This shaft joins a toy aircraft's gear wheel to its propeller. It turns at 5,800 rpm, outdoors, and lifts with 0.5 N. A blocked propeller puts 12 mN m through it.

Heights from the top face of the upper bearing:

- Two oil-soaked bronze bushes, 2.0 mm bore: 0 to −2.6 and −17.0 to −19.6.
- Gear wheel just below the lower bush: hub 2.1 mm high, bore 1.94 mm with two flats 1.48 mm apart, pushed on from below. A DIN 6799 size 1.2 E-clip keeps it there. Lift passes through the hub into the bush.
- Plastic drive collar above: bore 1.75 mm, 5.2 mm deep, pressed on for good against a stop.
- A cover closes the space at −23.6.
- End play: about 0.3 mm, with no shims or adjustment.
- The wheel must be replaceable.
- 400,000 a year.

At 400,000 a year, upsetting wire beats cutting a flange from bar. So the shaft is cold headed from 304 stainless, which stands damp. Flange and flats come from the dies, the groove and knurl are rolled, and the journal is ground to 1.96 mm for 0.04 mm of play.

The flange, 3.4 x 0.6 mm, rests on the upper bush when the rotor stands still, and is the collar's stop. Above it a 4.9 mm knurl, 1.85 mm over its crests, bites 0.05 mm a side into the plastic.

At the lower end two flats, 1.5 mm apart, drive the wheel. Their 0.23 mm shoulders seat the hub 0.2 mm below the bush. With 0.1 mm under the flange, that sets the 0.3 mm of end play by length alone.

Taken as a 1.5 mm round, the flatted part sees 16 x 12 / (π x 1.5³) = 18 MPa in torsion, far below what the steel bears. Below the clip's groove, a tail 1.5 mm across leads the wheel on.

CAD program (build123d, mm):

```python
"""Rotor shaft. Its z = 0 is the flange's underside, 0.1 mm above the upper bearing's top face.
GEAR_Z, TUBE_TOP and SHAFT_Z count from a level 13.6 mm below that face."""

from build123d import *

PLAY = 0.1  # bevel on the flange's edges
LEAD_IN = 0.3
GEAR_Z = -8.3
GEAR_HUB_H = 2.1
TUBE_TOP = 13
BUSH_BORE = 2
BUSH_FLANGE_H = 0.6
RUNNING_PLAY, FLANGE_PLAY = 0.04, 0.1  # the shaft's flange and shoulders set the end play: this above the bushes, and twice as much below
SHAFT_D, SHAFT_Z = BUSH_BORE - RUNNING_PLAY, TUBE_TOP + BUSH_FLANGE_H + FLANGE_PLAY
SHAFT_FLANGE_D = 3.4
SHAFT_FLANGE_H = 0.6
SHAFT_FLATS = 1.5
SHAFT_TAIL = 0.8
SHAFT_EDGE = 0.2
KNURL_D = 1.85
KNURL_L = 4.9
CLIP_RING_BORE = 1.2
GROOVE_W = 0.35


def level(z, x=0):
    return Plane((x, 0, z))


def both_sides(x, y):
    return Locations((x, y), (x, -y))


def shaft_profile(journal_d=SHAFT_D, seat_d=KNURL_D):
    """(radius, z) from the tail to the top, with the flange's underside at z = 0."""
    stub, journal, seat, flange = SHAFT_FLATS / 2, journal_d / 2, seat_d / 2, SHAFT_FLANGE_D / 2
    step, tail, top = GEAR_Z - SHAFT_Z, GEAR_Z - GROOVE_W - SHAFT_TAIL - SHAFT_Z, SHAFT_FLANGE_H + KNURL_L
    return [(0, tail), (stub - SHAFT_EDGE, tail), (stub, tail + SHAFT_EDGE), (stub, step), (journal, step + 2 * SHAFT_EDGE), (journal, 0),
            (flange - PLAY, 0), (flange, PLAY), (flange, SHAFT_FLANGE_H - PLAY), (flange - PLAY, SHAFT_FLANGE_H),
            (seat, SHAFT_FLANGE_H), (seat, top - LEAD_IN), (seat - SHAFT_EDGE, top), (0, top)]


with BuildPart() as shaft:  # knurled under the collar
    with BuildSketch(Plane.XZ):
        Polygon(*shaft_profile(), align=None)
        with Locations((CLIP_RING_BORE / 2, GEAR_Z - SHAFT_Z)):
            Rectangle(SHAFT_D, GROOVE_W, align=(Align.MIN, Align.MAX), mode=Mode.SUBTRACT)
    revolve(axis=Axis.Z)
    with BuildSketch(level(GEAR_Z + GEAR_HUB_H - SHAFT_Z)), both_sides(0, (SHAFT_FLATS + SHAFT_D) / 2):
        Rectangle(SHAFT_D, SHAFT_D)
    extrude(amount=-GEAR_HUB_H, mode=Mode.SUBTRACT)

result = shaft.part
```
